People spill when they fill the robot's tank, and that water must not run into the housing. Datum: the tank's flat top, on the axis of its filler neck.

The neck is 14.2 to 14.3 mm across and rises through a 15 mm hole in the housing's roof. The roof's underside is 1.9 mm above the tank. Round the neck the tank's top is flat out to a radius of 11.1 mm on its nearest side. The roof comes down onto the finished tank during assembly, and the height can be a few tenths out. No pressure, only splashes of water and mild cleaner. Each robot has two fillers, so we need 120,000 a year.

Only splashes have to be stopped, but the height varies, so a soft ring is better than a fitted lip. I cut it from self-adhesive closed-cell foam. It sticks to the tank and stays put while the roof is lowered over the neck, and the closed cells don't soak up water.

It is 3 mm thick and squeezed to 1.9, or 37%. If the gap is 0.3 mm too wide, 27% remains.

The hole is 14.2 mm, snug on the neck, which centres the ring without a tool. The outside is 22 mm: the 11 mm radius just stays on the flat of the tank. The roof's hole is 15 mm wide, so a band 3.5 mm broad presses against the roof all round. Spilt water is held at the neck and stays outside.

The model, in CadQuery:

```python
"""Neck gasket. Squeezed between tank and shell, so that what is spilt in filling stays outside."""

import cadquery as cq

THIN = 1.6
NECK_GASKET = (22, 3)
NECK_D = 11

result = (
    cq.Workplane("XY")
    .circle(NECK_GASKET[0] / 2)
    .circle(NECK_D / 2 + THIN)
    .extrude(NECK_GASKET[1])
)
```
